An underwater robot hangs on its tether when it is lifted out. This part closes the tail round the cable connector and passes the pull on to the tail socket.

Lengths are from the socket's shoulder, outwards.

- Socket: 42 mm diameter at the shoulder; O-ring of 34 × 1.5 mm in a relief up to 2.5 mm; male M36 × 1.5 from there to 12 mm.
- Cable anchor inside: 34.2 mm diameter, from 12.3 to 77 mm. It pulls outwards on its end face.
- Cable gland beyond it: M20 × 1.5, 9 mm long, 24 mm hexagon, for a 12 mm tether.
- Pull: 155 N in any direction, at the gland's outer end, 113 mm out.
- 0.2 MPa of borated water outside; wiped clean after use.
- 10 a year.

Everything inside is round and on one axis, so the sleeve is turned from 316 bar, which stands borated water uncoated.

The mouth has a 30° lead-in and a smooth 36.4 mm seat for the socket's O-ring, then the M36 thread. A 34.5 mm bore clears the anchor and ends in a floor at 77 mm. The anchor pulls against this floor, so the tether's load goes straight into the sleeve and the gland only seals.

The end wall is 15 mm thick and holds the whole gland thread. Its 30 mm nose gives the gland's hexagon, 27.7 mm over its corners, a full seat.

Outside, the sleeve continues the socket's 42 mm and tapers to the nose, which leaves no step to catch. Strength is no issue: 155 N at 113 mm bends the wall beside the thread with about 5 MPa. The outside is a plain 42 mm up to the taper, because it must be wiped clean: a cloth doesn't reach the corners of even a shallow groove, 1 mm wide and 0.5 mm deep, and none is needed here.

CAD program (OpenSCAD, mm):

```openscad
// Tether sleeve. Its axis is z, which points outwards; the socket's shoulder is at z = 70.

$fn = 96;

LEAD_IN = 0.4;
RELIEF = 2.5;  // length of a thread relief that holds an O-ring
RING_LEAD = [0.8, 0.7];  // 30 degree lead-in of a bore that an O-ring enters: how much wider its mouth is, and its length

TAIL_D = 42;
SLEEVE_THREAD = 36;
SLEEVE_THREAD_LENGTH = 14;
SLEEVE_START = 70;
SLEEVE_TAPER = 149;
SLEEVE_END = 162;
SLEEVE_NOSE = 30;
TETHER_THREAD = 20;
SLEEVE_FLOOR = SLEEVE_TAPER - 2;

// Radius against z, with a chamfer on each end of the outside and on the tether's thread.
module half_section() {
    thread_end = SLEEVE_START + SLEEVE_THREAD_LENGTH;
    seat_d = SLEEVE_THREAD + 0.4;

    outside = [
        [TAIL_D / 2 - LEAD_IN, SLEEVE_START],
        [TAIL_D / 2, SLEEVE_START + LEAD_IN],
        [TAIL_D / 2, SLEEVE_TAPER],  // plain, to be wiped clean
        [SLEEVE_NOSE / 2, SLEEVE_END - 4],
        [SLEEVE_NOSE / 2, SLEEVE_END - LEAD_IN],
        [SLEEVE_NOSE / 2 - LEAD_IN, SLEEVE_END]
    ];

    // from the nose back to the mouth
    inside = [
        [TETHER_THREAD / 2 + LEAD_IN, SLEEVE_END],
        [TETHER_THREAD / 2, SLEEVE_END - LEAD_IN],
        [TETHER_THREAD / 2, SLEEVE_FLOOR],
        [(SLEEVE_THREAD - 1.5) / 2, SLEEVE_FLOOR],
        [(SLEEVE_THREAD - 1.5) / 2, thread_end],
        [SLEEVE_THREAD / 2, thread_end],
        // a smooth seat for the O-ring in the plug's relief, with a lead-in
        [SLEEVE_THREAD / 2, SLEEVE_START + RELIEF],
        [seat_d / 2, SLEEVE_START + RELIEF],
        [seat_d / 2, SLEEVE_START + RING_LEAD[1]],
        [(seat_d + RING_LEAD[0]) / 2, SLEEVE_START]
    ];

    polygon(concat(outside, inside));
}

module tether_sleeve() {
    rotate_extrude() half_section();
}

tether_sleeve();
```
